Where two links of a welding robot's arm meet, a ring of small screws has to be hidden and kept from dust and splashes. Service staff must get at the screws without tools for the cover.

- The screws sit in a Ø88 aluminium neck, 8.5 mm long, between skins of Ø88 to Ø90. At two of the four places the neck is the end of a housing's side port, which runs on behind it at Ø88 for most of the way round. The cover may stand up to 1 mm proud of the skins.
- 16 countersunk M3 heads, 0.1 mm below the neck's surface. Their sinks are 6.9 mm wide and centred 4.2 mm from one end of the neck.
- It has to go on after the joint is screwed together, over the Ø90 skin.
- Splashing water, grinding dust and some weld spatter; hands and cables rub along it.
- Each arm has four such places, so 1,200 a year.

Silicone stretches over the Ø90 skin by hand, springs back into the neck and stands warm spatter better than most rubbers. The band is a plain ring cut from extruded tube, which needs only a simple die.

It is cut 8.6 mm wide, and stretched it fills the neck's full 8.5 mm. The screw sinks take 6.9 mm of that, so at least 0.7 mm of closed land is left at each side. A narrower band would open a way to the screws.

The bore is 85 mm on a neck of 88, a grip of 3 mm. A grip of only 0.6 mm would be too little. An extruded tube of this size varies by 1 mm or more either way, so some bands would be loose from the start. Silicone also outgrows the aluminium by about 0.02 mm a degree, so even a true band would go slack some 30 degrees above the temperature at which it was fitted, and let in dust and splashes. With 3 mm, a band whose bore is 1 mm too large still grips by 2 mm, which lasts for some 100 degrees.

The outside is Ø86.6 as cut, which makes the wall 0.8 mm. Stretched onto the neck it is just under 0.8 mm thick: it lies about 0.2 mm below a Ø90 skin, and stands 0.3 mm proud of a Ø89 one and 0.8 mm of a Ø88 port. The extruded wall may vary by 0.2 mm either way, and even the thickest band then stands no more than 1 mm proud of a Ø88 port. A wall of 1 mm would come nearly flush with the Ø90 skins, but its thickest bands would stand about 0.2 mm too far out of the ports.

There is no lip, groove or fastener: a fingernail or a blunt edge lifts the band, and it goes back on either way round.

CAD program (build123d, mm):

```python
"""Large band."""

from types import SimpleNamespace
from build123d import *

SPIGOT = 8.5
BAND_T, BAND_WALL, BAND_GRIP = 1, 0.8, 1.5  # the neck's depth; the band's wall as cut, and its grip on the radius
RIM_GAP = 0.15
CASE_FLANGE = 3
BEARING_W = 5
RETAINER_NIP = 0.3
SEAL_W = 3
WASHER_ROOM = 1.4
PLATE_SPIGOT = 2
BRAKE_HUB_L = 5.5
POST_H = 6
BOARD_D = 66
BOARD_T = 1.6
CAP_H = 4
GASKET_W = 3.5


def joint_size(name, d, port_z, port, length, blend, coupling, screws, ratio, gear_d, gear_circle, output_d, output_circle, gear_end, wave, stack, gap_d, rotor_bore, brake_d, brake_l):
    """A joint module: its outside, its reducer, motor and brake, and the stack that follows from them."""
    m = SimpleNamespace(**locals())
    m.r = d / 2
    m.neck = m.r - BAND_T  # under the band
    m.pilot = m.r - 5  # coupling spigot
    m.room = m.r - 6  # cast bore behind the shoulder
    m.throat = m.r - 12  # inside a coupling
    m.dish = m.r - 10.8  # inside an output flange
    m.dowel_r = m.r - 8
    m.gear_r, m.gear_screw_r, m.output_r, m.output_screw_r = gear_d / 2, gear_circle / 2, output_d / 2, output_circle / 2
    m.race_r = m.gear_r - 10.5
    m.rim = m.gear_r - RIM_GAP  # the O-ring runs on it
    m.output_screws = range(0, 360, 360 // screws)
    m.stator_r, m.case_r, m.plate_screw_r = m.pilot - 10, m.pilot - 6, m.pilot - 8
    m.brake_screw_r = brake_d / 2 - 3
    m.cap_screw_r, m.cap_r = m.r - 3.5, 0.8 * m.r
    m.gasket_r = m.cap_screw_r - 1.1
    m.mouth = max(m.gasket_r - GASKET_W, BOARD_D / 2 + 0.4)  # the board passes it
    m.seat = gear_end + CASE_FLANGE
    m.front_bearing = gear_end - BEARING_W / 2
    m.washer_z = m.front_bearing - WASHER_ROOM
    m.seal_z = m.washer_z - 1 - SEAL_W
    m.stack_z = gear_end + 7.5
    m.stack_end = m.stack_z + stack
    m.case_end = m.stack_end + 7
    m.plate_z = m.case_end - PLATE_SPIGOT
    m.rear_bearing = m.plate_z - RETAINER_NIP
    m.snap_z = m.rear_bearing + BEARING_W
    m.brake_z = m.case_end + 5.5
    m.hub_z = m.brake_z + 1
    m.hub_end = m.hub_z + BRAKE_HUB_L
    m.brake_end = m.brake_z + brake_l
    m.board_z = m.brake_end + POST_H
    m.board_top = m.board_z + BOARD_T
    m.end = length - CAP_H
    m.port_place = Pos(port, 0, port_z) * Rot(0, 90, 0)
    return m


LARGE = joint_size("Large", d=90, port_z=62, port=56, length=111, blend=8, coupling=[a + side * 7.5 for a in range(0, 360, 45) for side in (-1, 1)], screws=12,
                   ratio=120, gear_d=84, gear_circle=77, output_d=70, output_circle=62, gear_end=31, wave=50, stack=16, gap_d=43, rotor_bore=33, brake_d=58, brake_l=14)
UP = (Align.CENTER, Align.CENTER, Align.MIN)
m = LARGE
width = SPIGOT + 0.1  # the stretch narrows it to the neck

with BuildPart() as part:
    with Locations((0, 0, -SPIGOT)):
        Cylinder(m.neck - BAND_GRIP + BAND_WALL, width, align=UP)
    Hole(m.neck - BAND_GRIP)  # stretched over the neck

result = part.part
```
